A shoe stands on this body and turns it about a fixed steel spindle. Let z run outward from the crank's face along the spindle.

Two ball bearings carry it: 19 mm outside, at z = 13 to 18, and 13 mm outside, at z = 60 to 65. Between them the spindle tapers from 10 to 8 mm. A spanner collar ends at z = 8. Beyond the outer bearing an M5 nut reaches z = 71 and must be reachable, then covered by a soft cap with a plug for a 14.4 mm hole.

The worst load is 1,000 N at z = 46, from either face, so the outer bearing takes 649 N. Wet soles must not slip. Left and right use the same body: 40,000 a year.

Glass-filled nylon, PA6-GF30, stands salt water and moulds the frame, hub and studs in one shot. The body is 76 x 72 mm and 22 mm thick, and starts at z = 10, clear of the collar. Both faces are alike, so the rider can use either.

An open frame with 3.5 mm walls keeps the plastic thin. A 2.5 mm rib crosses at z = 46, under the load, and ties the front and rear walls to the hub. Eight studs on each face stand 1.5 mm proud for grip.

The hub swells to 25 mm round the inner bearing, which leaves 3 mm of wall. Cores from both ends form its bore and meet at z = 60. The bearing seats are bored afterwards, 0.04 mm under size for a press fit. The outer one sees 649 / (13 × 5) = 10 MPa. Past it the hole opens to 14.4 mm for the nut and cap.

CAD program (FreeCAD, mm):

```python
"""Pedal body."""

import math

import FreeCAD as App
import Part
from FreeCAD import Vector

LEFT, RIGHT = -1, 1
SIDES = (LEFT, RIGHT)
PEDAL_SIZE, PEDAL_START, PEDAL_WALL, PEDAL_RIB = (76, 22, 72), 10, 3.5, 2.5
INNER_BEARING, OUTER_BEARING = (10, 19, 13), (6, 13, 60)  # bore, outside, place
BALL_WIDE = 5
CAP_BORE = 14.4
PEDAL_END = PEDAL_START + PEDAL_SIZE[2]


def turned(profile):
    """A round piece about z from its half section: radius, z."""
    points = [Vector(r, 0, z) for r, z in profile]
    face = Part.Face(Part.makePolygon(points + points[:1]))
    return face.revolve(Vector(0, 0, 0), Vector(0, 0, 1), 360)


INNER_END, OUTER_END = INNER_BEARING[2] + BALL_WIDE, OUTER_BEARING[2] + BALL_WIDE
INNER_SEAT = INNER_BEARING[1] - 0.04
OUTER_SEAT = OUTER_BEARING[1] - 0.04
PEDAL_BORES = [[(0, PEDAL_START), (INNER_SEAT / 2, PEDAL_START), (INNER_SEAT / 2, INNER_END), (8, INNER_END), (5.3, OUTER_BEARING[2]), (0, OUTER_BEARING[2])],
               [(0, OUTER_BEARING[2]), (OUTER_SEAT / 2, OUTER_BEARING[2]), (OUTER_SEAT / 2, OUTER_END), (7, OUTER_END + 0.5), (CAP_BORE / 2, PEDAL_END), (0, PEDAL_END)]]

long, thick, wide = PEDAL_SIZE


def rectangle(x_size, z_size, radius, y):
    """A wire across y, centred on the pedal, its corners rounded if radius is not 0."""
    corners = []
    for i, (a, b) in enumerate(((1, 1), (-1, 1), (-1, -1), (1, -1))):
        centre = Vector(a * (x_size / 2 - radius), y, PEDAL_START + wide / 2 + b * (z_size / 2 - radius))
        angles = [math.radians(90 * i + t) for t in (0, 45, 90)]
        corners.append([centre + Vector(radius * math.cos(t), 0, radius * math.sin(t)) for t in angles])
    edges = []
    for i, corner in enumerate(corners):
        if radius:
            edges.append(Part.Arc(*corner).toShape())
        edges.append(Part.LineSegment(corner[2], corners[(i + 1) % 4][0]).toShape())
    return Part.Wire(edges)


def drafted(x_size, z_size, radius, taper):
    """A piece as thick as the pedal, drafted both ways from its middle plane."""
    inset = thick / 2 * math.tan(math.radians(taper))
    end_radius = radius - inset if radius else 0
    sections = [
        rectangle(x_size - 2 * inset, z_size - 2 * inset, end_radius, -thick / 2),
        rectangle(x_size, z_size, radius, 0),
        rectangle(x_size - 2 * inset, z_size - 2 * inset, end_radius, thick / 2),
    ]
    return Part.makeLoft(sections, True, True)


outline = drafted(long, wide, 9, 1)
window = drafted(long - 2 * PEDAL_WALL, wide - 2 * PEDAL_WALL, 5.5, -1)
rib = drafted(long - PEDAL_WALL, PEDAL_RIB, 0, 1)

part = outline.cut(window).fuse(rib)
part = part.fuse(
    turned([(0, PEDAL_START), (12.5, PEDAL_START), (12.5, INNER_END + 1), (11, INNER_END + 4), (8.5, OUTER_BEARING[2] - 6),
            (9.8, OUTER_BEARING[2] - 2), (10, PEDAL_END), (0, PEDAL_END)])
)
for profile in PEDAL_BORES:
    part = part.cut(turned(profile))

# grip studs
studs = []
for x in SIDES:
    for s in SIDES:
        for k in range(1, 5):
            place = Vector(x * (long - PEDAL_WALL) / 2, s * (thick / 2 - 0.1), PEDAL_START + wide * k / 5)
            studs.append(Part.makeCone(1.4, 0.9, 1.6, place, Vector(0, s, 0)))

result = part.multiFuse(studs).removeSplitter()
Part.show(result)
```
